Needed: an anchor for the M6 jack screw that tensions a robot's track, 200 a year. It sits on the inner face of a 3 mm aluminium side wall. The jack screw runs parallel to the wall, 9.3 mm in from that face, and pushes back with up to 600 N along its axis. Its position is adjusted now and then and secured by an M6 lock nut against the anchor. Two M4 × 12 button-head screws come through the wall from outside, 8.5 mm above and below the jack screw's axis. The place is damp but not wet.

The 600 N acts 9.3 mm off the wall and tries to tip the anchor about its rear edge. A plain block, 12 mm long in the screw's direction, gives the two M4 screws a 6 mm lever, so each is pulled with 600 × 9.3 / 6 / 2 = 465 N, which is light for an M4.

It is a slice of 30 × 15 mm flat bar in 6061-T6, sawn, drilled, tapped, tumbled and anodised; no face needs milling to shape. The M6 thread runs through the whole 12 mm, two diameters, as it is in aluminium and gets adjusted. The M4 screws have 9 mm of thread beyond the wall.

Between the M6 and M4 holes 3.5 mm of metal remains, and 2.7 mm on the side away from the wall.

The model, in build123d:

```python
"""Jack block. Carries the jack screw that tensions the track. The origin lies on that screw's axis, which runs along X; the top, at Z = 9.3, lies on the wall"""

from build123d import *

BODY_Y = 178
WALL_T = 3
INNER_Y = BODY_Y - WALL_T
LINER_T = 1.5
LINER_PLAY = 0.3
SLIDER_T = 15
SLIDER_Y = INNER_Y - LINER_PLAY - LINER_T
JACK_W = 12
JACK_L = 30
JACK_PITCH = 17
JACK_OFF = INNER_Y - SLIDER_Y + SLIDER_T / 2
DOWN = (Align.CENTER, Align.CENTER, Align.MAX)

with BuildPart() as part:
    with Locations((0, 0, JACK_OFF)):
        Box(JACK_W, JACK_L, SLIDER_T, align=DOWN)
    with GridLocations(0, JACK_PITCH, 1, 2):
        Hole(4 / 2)
    with Locations(Rot(0, 90, 0)):
        Hole(6 / 2)

result = part.part
```
